Six times a year we need the piece that ties together the two servos of a humanoid's ankle, whose pitch axis (x) and roll axis (y, to the rear) cross at the origin. The pitch servo is 35.8 mm thick in x, 40 wide in y and stands from z = -13 to 48, with M2.5 threads in both x faces at y ±17, z 26 and y ±11, z 45 and ribs of y ±13 up to z 41; the roll servo stands behind it with its back at y = 24, threads there at x ±17, z 4 and x ±11, z 45, and a rib of x ±13 that projects 3.1 mm forward, boss included. At y = -26 an M3 screw on the roll axis holds the foot's front bearing on its spacer, the shin's cheeks are at x = ±23, the foot's floor is 27.5 mm below and rolls by 35 degrees either way, and each drive peaks at 6.3 N m.

Both servos stand upright, so one short tube can hold the first inside and the second on its back. A 40 x 50 x 2 tube of 6061-T6, sawn, milled and anodised, gives the pitch servo 0.1 mm beside each face and reaches from y = -26 to 24. Stock tube varies by more than that, so side walls that stand closer than 36 mm are skimmed inside to that, and the servo's screws draw in those that stand wider.

The rear servo's rib projects further than the 2 mm wall is thick, so the rear wall is slotted for it; rib and boss end 0.9 mm short of the pitch servo. Its four screws go in from inside the tube, before the pitch servo. Two 5 mm holes in the front wall admit the driver for the upper pair, and the open lower corners admit it for the lower pair.

The side walls end at z = 9, so the pitch servo enters from below. At the front only a tapering tongue runs down to the roll axis, with a 4.2 mm hole for a pressed-in M3 nut. The tube ends at z = -7, above the rolling foot.

The part in build123d (millimetres):

```python
"""Ankle block."""

from types import SimpleNamespace
from build123d import *

WALL = 2  # of the tube
STRUT = 3.5
CORNER = 2  # inside radius of milled windows
M2, M25, M3 = 2, 2.5, 3
FREE = {M2: 2.2, M25: 2.7, M3: 3.2}  # clearance holes
ACCESS = 5  # hole for a hex driver
SLIP = 0.3  # room round an actuator's rib
LARGE = SimpleNamespace(width=40, nose=13, tail=48, flange=17.9, rib=13, rib_end=41, holes=[(17, 4), (17, 26), (11, 45)],
                        horn=28, circle=22, first=22.5, screw=M25, pilot=10,
                        sockets=[Plane((x, 48, 0), (1, 0, 0), (0, 1, 0)) for x in (-7, 7)])
CLINCH_HOLE = 4.2  # for self-clinching nuts M2.5 and M3, and standoffs M2.5
BLOCK = SimpleNamespace(half=20, deep=50, top=49, foot=9)  # the tube's half width, depth and top, and where its side walls end
ANKLE_FRONT = -26
FAR = 200
CUT = Mode.SUBTRACT


def side(x):
    """The plane at x, with y and z as its coordinates; it looks along +x."""
    return Plane.YZ.offset(x)


def front(y):
    """The plane at y, with x and z as its coordinates; it looks along -y."""
    return Plane.XZ.offset(-y)


def both(points):
    """The points and their mirror images."""
    return [(s * u, v) for u, v in points for s in (-1, 1)]


def wire(points):
    turn = sum(a[0] * b[1] - a[1] * b[0] for a, b in zip(points, [*points[1:], points[0]]))
    return Wire.make_polygon(points if turn > 0 else points[::-1])


def shape(points, radius=CORNER, mode=Mode.ADD):
    """A polygon with round corners."""
    face = Face(wire(points))
    add(face.fillet_2d(radius, face.vertices()) if radius else face, mode=mode)


def rect(u0, u1, v0, v1, radius=CORNER, mode=Mode.ADD):
    shape([(u0, v0), (u1, v0), (u1, v1), (u0, v1)], radius, mode)


def discs(points, diameter, mode=Mode.ADD):
    with Locations(*points):
        Circle(diameter / 2, mode=mode)


def windows(*cells, mode=Mode.ADD):
    """Lattice windows; each cell is given by the centre lines of the struts round it."""
    for cell in cells:
        face = Face(wire(cell).offset_2d(-STRUT / 2, Kind.INTERSECTION))
        add(face.fillet_2d(CORNER, face.vertices()), mode=mode)


def braced(u0, u1, v0, v1):
    """Two cells, with a diagonal from (u0, v0) to (u1, v1)."""
    return [(u0, v0), (u1, v0), (u1, v1)], [(u0, v0), (u1, v1), (u0, v1)]


def case_face(size, rows, centre=(0, 0), way=1, mouth=FAR, mode=Mode.ADD):
    """Slot for an actuator's rib and holes for these rows of its flange screws; way is the side its tail points to."""
    u, v = centre
    rect(u - size.rib - SLIP, u + size.rib + SLIP, v - way * mouth, v + way * (size.rib_end + SLIP), 3, mode)
    discs([(u + a, v + way * b) for a, b in both([size.holes[k] for k in rows])], FREE[M25], mode)


def tube(plane, u0, u1, v0, v1, length):
    with BuildSketch(plane) as section:
        rect(u0, u1, v0, v1, 0)
        rect(u0 + WALL, u1 - WALL, v0 + WALL, v1 - WALL, 0, CUT)
    extrude(section.sketch, length)


def block_tube(face, foot):
    """The tube of a cross block, with side walls that take the pitch actuator."""
    b = BLOCK
    tube(Plane.XY.offset(foot), -b.half, b.half, face, face + b.deep, b.top - foot)
    with BuildSketch(side(-b.half), side(b.half - WALL)) as seats:
        case_face(LARGE, (1, 2))
        rect(face + WALL, face + b.deep - WALL, -FAR, b.foot)
    extrude(seats.sketch, WALL, mode=CUT)


b, eye = BLOCK, 7
x = b.half - WALL
with BuildPart() as block:
    block_tube(ANKLE_FRONT, -eye)
    with BuildSketch(front(ANKLE_FRONT + WALL)):
        for s in (-1, 1):
            shape([(s * 40, b.foot - CORNER), (s * 10, b.foot - CORNER), (s * 5, -eye - 3), (s * 40, -eye - 3)])
        discs([(0, 0)], CLINCH_HOLE)
        discs(both([LARGE.holes[2]]), ACCESS)
        windows(*braced(-x, x, b.foot + 2, LARGE.rib_end - 1))
    extrude(amount=WALL, mode=CUT)
    with BuildSketch(front(ANKLE_FRONT + b.deep)):
        case_face(LARGE, (0, 2))
        rect(-FAR, FAR, -FAR, 0, 0)
    extrude(amount=WALL, mode=CUT)

result = block.part
```
